- Carries the flight electronics in a drone's nose, level and steady enough for inertial sensors.
- Datum: centre of the mounting wall, which leans back 9.3°.
- Wall: four M5 screws at ±60 across and ±19 up. A cable way of 60 x 22 mm at the datum must stay open.
- Units, each with an M4 screw at either end: flight controller 124 x 70 mm, screws 134 mm apart; converter 64 x 36 mm, screws 74 mm apart; receiver 56 x 36 mm, screws 66 mm apart. Together 0.43 kg.
- Two 4 mm leads, to the camera and the radar, go down through the shelf between the converter and the receiver.
- Two diagonal stays from the wall can hold it, with an M4 screw each, 90 mm either side and about 90 mm ahead of the wall.
- The nose shell leaves 145 mm either side at 90 mm ahead, and 110 mm at 130 mm ahead.
- Blades pass at 40 to 87 Hz; the shelf must ring well above that.
- Damp. 300 a year.

Three flat-bottomed units and a wall ask for one bent sheet. I use 5052-H32, 2.28 mm, laser-cut with a single bend, then anodised. The bend is 80.7°, which takes out the wall's lean and leaves the shelf level.

The shelf is 232 mm wide and reaches about 132 mm forward. The flight controller lies in front, the converter and receiver side by side behind it. A full-width front edge would meet the shell, so the front corners are cut back to 160 mm.

The upright flange is 62 mm high, with the four M5 holes and the cable slot. Its upper corners are cut away.

A shelf this deep on one bend would nod. The two stays close a triangle about two thirds of the way out, and I estimate the first mode at 150 Hz, to be tested.

Eight M4 clinch nuts under the sheet take the units and stays, so one key undoes them all. The flight controller lifts straight off; the stays cross over the converter and the receiver, and must come off before these two.

A 46 x 30 mm slot between the rear units lets the camera's and radar's leads down. It sits 2 mm off the centre line, toward the receiver. On the centre line its edge would lie 6.4 mm from the centre of the converter's inner nut, where an M4 clinch nut needs about 6.9 mm; here it leaves 8.3 mm on both sides.

The part in build123d (millimetres):

```python
"""Avionics shelf. The origin is the middle of the shelf's front edge, on its underside; y runs back to the wall and z up. The datum on the wall lies at (0, 137.6, 33.6)."""

import math
from typing import NamedTuple
from build123d import *

SIDES = (-1, 1)
PITCH = {3: 0.5, 4: 0.7, 5: 0.8, 6: 1, 8: 1.25, 24: 1.5}
TAP_DRILL = {3: 2.5, 4: 3.3, 5: 4.2, 6: 5, 8: 6.8, 24: 22.5}
CLEAR = {3: 3.4, 4: 4.5, 5: 5.5, 6: 6.6, 8: 9}
CLINCH = {3: 4.2, 4: 5.4, 5: 6.4, 6: 8.7}  # holes for self-clinching stand-offs and nuts


def sin(a):
    return math.sin(math.radians(a))


def cos(a):
    return math.cos(math.radians(a))


def tan(a):
    return math.tan(math.radians(a))


def at(place, *point):
    return (place * Pos(*point)).position


class Bore(NamedTuple):
    """A hole from its mouth along a direction. kind: drill, flat (flat bottom), point (it ends in the drill's point), ream, bore, tap (blind) or thread (tapped through)."""
    mouth: tuple
    along: Vector
    d: float
    depth: float
    kind: str = "drill"
    lead: float = 0  # chamfer at the mouth


def drill(holes):
    for h in holes:
        top = Plane(Vector(h.mouth), z_dir=h.along)
        add(Solid.make_cylinder(h.d / 2, h.depth, top), mode=Mode.SUBTRACT)
        if h.lead:
            add(Solid.make_cone(h.d / 2 + h.lead, h.d / 2, h.lead, top), mode=Mode.SUBTRACT)
        if h.kind == "point":
            add(Solid.make_cone(h.d / 2, 0, 0.3 * h.d, top.offset(h.depth)), mode=Mode.SUBTRACT)
        if h.kind == "tap":
            add(Solid.make_cylinder(TAP_DRILL[h.d] / 2, h.depth + 2 * PITCH[h.d], top), mode=Mode.SUBTRACT)


def both_sides(half):
    """A closed outline from its half at positive x."""
    return [*half, *((-x, y) for x, y in reversed(half) if x)]


LEAN = {-1: 9.3, 1: 8.7}  # degrees that a mounting wall leans back; this shelf's wall is -1
PORT = 19
SLOT = 22
FRONT_SLOT = (0, 60)
CHASSIS_SCREWS = [(a * 60, b * PORT) for a in SIDES for b in SIDES]
SHEET, SHEET_R, WINDOW_R = 2.28, 2.5, 2
OUTER_R = SHEET + SHEET_R


class Flange(NamedTuple):
    """One flat of a bent piece: half its outline from y = 0 to its length, holes (x, y, d), slots (x, y, length, width; an upright one is a window), clinch parts (x, y, thread, the side that they stand on), and the bend to the next."""
    half: list
    holes: list = []
    slots: list = []
    nuts: list = []
    bend: float = 0

    @property
    def length(self):
        return self.half[-1][1]


def flats(flanges):
    """The place of each flange's underside."""
    places = [Location()]
    for f in flanges[:-1]:
        centre = OUTER_R if f.bend > 0 else -SHEET_R
        places.append(places[-1] * Pos(0, f.length, centre) * Rot(f.bend, 0, 0) * Pos(0, 0, -centre))
    return places


def clinch_holes(flanges):
    """Each runs toward the side that its nut or stand-off stands on."""
    return [Bore(tuple(at(p, x, y, SHEET * (side < 0))), at(p, 0, 0, side) - p.position, CLINCH[d], SHEET) for f, p in zip(flanges, flats(flanges)) for x, y, d, side in f.nuts]


def unit_screws(size, place):
    return [(place[0] + s * (size[0] / 2 + 5), place[1]) for s in SIDES]


SHELF_L, SHELF_FOOT, SHELF_BEND = 128, -30, 90 - LEAN[-1]
STAY_X = 90
STAY_SPAN = 130
STAY_TAB = 20
STAY_EYE = 8
STAY_BENDS = (45, SHELF_BEND - 45)
SHELF_SET, *STAY_SET = (OUTER_R * tan(a / 2) for a in (SHELF_BEND, *STAY_BENDS))
STAY_START = SHELF_L + SHELF_SET + SHEET * tan(LEAN[-1]) - STAY_SPAN * sin(STAY_BENDS[1]) / sin(SHELF_BEND) - STAY_SET[0] - STAY_TAB
STAY_END = SHELF_FOOT - SHELF_SET + SHEET / cos(LEAN[-1]) + STAY_SPAN * sin(STAY_BENDS[0]) / sin(SHELF_BEND) + STAY_SET[1] + STAY_TAB
STAY_FEET, STAY_HEADS = ([(s * STAY_X, y) for s in SIDES] for y in (STAY_START + STAY_EYE, STAY_END - STAY_EYE))
CONTROLLER, CONTROLLER_AT = (124, 70, 30), (0, 40)
MODULE, MODULE_AT, RECEIVER, RECEIVER_AT = (64, 36, 22), (-66, 100), (56, 36, 14), (66, 100)
AVIONICS_SCREWS = [p for size, place in ((CONTROLLER, CONTROLLER_AT), (MODULE, MODULE_AT), (RECEIVER, RECEIVER_AT)) for p in unit_screws(size, place)]
LEAD_SLOT = (2, 104, 46, 30)  # midway between the inner nuts of the converter and the receiver
AVIONICS_SHELF = [Flange([(80, 0), (116, 40), (116, SHELF_L)], slots=[LEAD_SLOT], nuts=[(*p, 4, -1) for p in AVIONICS_SCREWS + STAY_FEET], bend=SHELF_BEND),
                  Flange([(116, 0), (116, 16), (70, 62)], holes=[(x, y - SHELF_FOOT, CLEAR[5]) for x, y in CHASSIS_SCREWS], slots=[(0, -SHELF_FOOT, FRONT_SLOT[1], SLOT)])]
flanges = AVIONICS_SHELF

with BuildPart() as sheet:
    for f, place in zip(flanges, flats(flanges)):
        with BuildSketch(Plane(place)):
            Polygon(*both_sides(f.half), align=None)
            for x, y, d in f.holes:
                with Locations((x, y)):
                    Circle(d / 2, mode=Mode.SUBTRACT)
            for x, y, length, width in f.slots:
                with Locations((x, y)):
                    RectangleRounded(length, width, WINDOW_R, mode=Mode.SUBTRACT) if width > length else SlotOverall(length, width, mode=Mode.SUBTRACT)
        extrude(amount=SHEET)
        if f.bend:
            with BuildSketch(Plane(place * Pos(0, f.length, SHEET / 2) * Rot(90, 0, 0))):
                Rectangle(2 * f.half[-1][0], SHEET)
            centre = at(place, 0, f.length, OUTER_R if f.bend > 0 else -SHEET_R)
            revolve(axis=Axis(centre, Plane(place).x_dir * math.copysign(1, f.bend)), revolution_arc=abs(f.bend))
    drill(clinch_holes(flanges))

result = sheet.part
```
